Design the part that joins a soap cutter's blade to its vertical twin-rod air cylinder. Zero is midway between the rods, at their lower end faces; x runs across, y to the rear, z up.

- Rods: 12 mm diameter at x = ±17, each with an M6 thread 12 mm deep in its end.
- Blade: 150 mm wide, centred on x = 0, 3 mm thick. Its front face is at y = 9, and its five M4 screws are at x = 0, ±28 and ±56, z = -4.
- A trip arm lies on top, at z = 1, held by two M6 screws at x = -87.5 and -71.5, y = -3.
- With the slide down, a fixed cover lies 13 mm below the rod ends.

The cylinder pushes down with 589 N. The cut also shoves the blade's edge forward with 200 N, 86 mm below the rod ends. Keep the moving mass low.

Low moving mass and plenty of threads point to aluminium, so this is a 165 x 26 x 10 mm bar of 6061-T6, milled underside first. It takes the place of a separate rod plate.

The rods enter seats 12.1 mm wide and 1 mm deep, which locate the bar and take the downward push directly. M6 screws come from below in counterbores and draw the rods in against a 2.5 mm web. The bar's underside is then 9 mm below the rod ends, 4 mm clear of the cover. That gap is a finger trap: the bar closes it with up to 589 N, a finger needs 25 mm, and the cutter has no guard. On the way up the bar also closes to 8 mm under the cylinder. No thinner bar cures this, as the cover lies only 13 mm below the rod ends. So a fixed guard is asked of the frame's designer, and the cutter must not run without it. It has to keep fingers out of the whole 80 mm stroke of the bar and the trip arm, from the front, both ends, above and below, and at the trip arm from behind too, with no opening over 6 mm and at least 10 mm off the moving parts. Only where the blade comes out below may it be nearer, with gaps of 4 mm at most. The guard is a piece of its own and stands on the frame, so the bar needs no holes for it.

The rear edge has five M4 threads, 11 mm deep, for the blade. The sideways shove pries the blade about the bar's lower edge: 200 x 77.5 / 4.5 / 5 = about 690 N a screw, which M4 can hold.

At the left end the bar runs on under the trip arm, with two M6 threads right through.

CAD program (CadQuery, mm):

```python
"""Blade holder. Screwed straight onto the cylinder's two rods.

The axes run as in the brief, but from the bar's lower front left corner: the brief's zero is at (97, 17, 9).
The constants give places on the whole cutter, from which the hole lists subtract the bar's own; the striker is the trip arm.
"""

import cadquery as cq

TAP_DRILL = {3: 2.5, 4: 3.3, 6: 5, 8: 6.8}
CLEARANCE = {3: 3.4, 4: 4.5, 6: 6.6, 8: 9}
COUNTERBORE = {4: (8, 4.5), 6: (11, 6.5)}  # diameter, depth
RUN_OUT = 3  # a blind hole is drilled this much deeper than it is tapped
EDGE = 0.5  # chamfer round the faces of milled plates
LEAD_IN = 0.3  # chamfer at the mouths of tapped and reamed holes

# TDA 25 x 80: 161 long over its 10 mm rod plate, whose place the blade holder takes
BLADE_CYL_ROD, BLADE_CYL_CENTRES, BLADE_CYL_THICK = 12, 34, 30
BED_W = 200
MIDDLE = BED_W / 2  # of the blade and its cylinder
UPRIGHT_Y = 152
SHORT_TAP = 11
ROD_Y = UPRIGHT_Y - BLADE_CYL_THICK / 2
HOLDER_X, HOLDER_Y, HOLDER_L, HOLDER_W, HOLDER_T = 3, 120, 165, 26, 10
ROD_SEAT = (BLADE_CYL_ROD + 0.1, 1)  # diameter, depth: the rods' ends locate the holder
HOLDER_SCREWS = [(MIDDLE + side * BLADE_CYL_CENTRES / 2, ROD_Y) for side in (-1, 1)]  # into the rods
BLADE_SCREW_PITCH = 28
BLADE_SCREWS = [MIDDLE + k * BLADE_SCREW_PITCH for k in range(-2, 3)]
STRIKER_Y = 121
STRIKER_SCREWS = [(x, STRIKER_Y + 13) for x in (12.5, 28.5)]

ABOVE = cq.Workplane("XY", origin=(0, 0, HOLDER_T))
BELOW = cq.Workplane("YX")  # points are (y, x)
BACK = cq.Workplane("ZX", origin=(0, HOLDER_W, 0))  # points are (z, x)

HOLDER_M6 = [(x - HOLDER_X, y - HOLDER_Y) for x, y in STRIKER_SCREWS]
HOLDER_SEATS = [(x - HOLDER_X, y - HOLDER_Y) for x, y in HOLDER_SCREWS]
HOLDER_SUNK = [(y, x) for x, y in HOLDER_SEATS]
HOLDER_EDGE_M4 = [(HOLDER_T / 2, x - HOLDER_X) for x in BLADE_SCREWS]

holder = (
    cq.Workplane("XY")
    .box(HOLDER_L, HOLDER_W, HOLDER_T, centered=False)
    .faces("|Z")
    .edges()
    .chamfer(EDGE)
)
holder = (
    holder.copyWorkplane(ABOVE)
    .pushPoints(HOLDER_M6)
    .cskHole(6, 6 + 2 * LEAD_IN, 90)
)
holder = (
    holder.copyWorkplane(BELOW)
    .pushPoints(HOLDER_SUNK)
    .cboreHole(CLEARANCE[6], *COUNTERBORE[6])
)
holder = holder.copyWorkplane(ABOVE).pushPoints(HOLDER_SEATS).hole(*ROD_SEAT)
holder = (
    holder.copyWorkplane(BACK)
    .pushPoints(HOLDER_EDGE_M4)
    .cskHole(4, 4 + 2 * LEAD_IN, 90, SHORT_TAP)
)
holder = (
    holder.copyWorkplane(BACK)
    .pushPoints(HOLDER_EDGE_M4)
    .hole(TAP_DRILL[4], SHORT_TAP + RUN_OUT)
)

result = holder
```
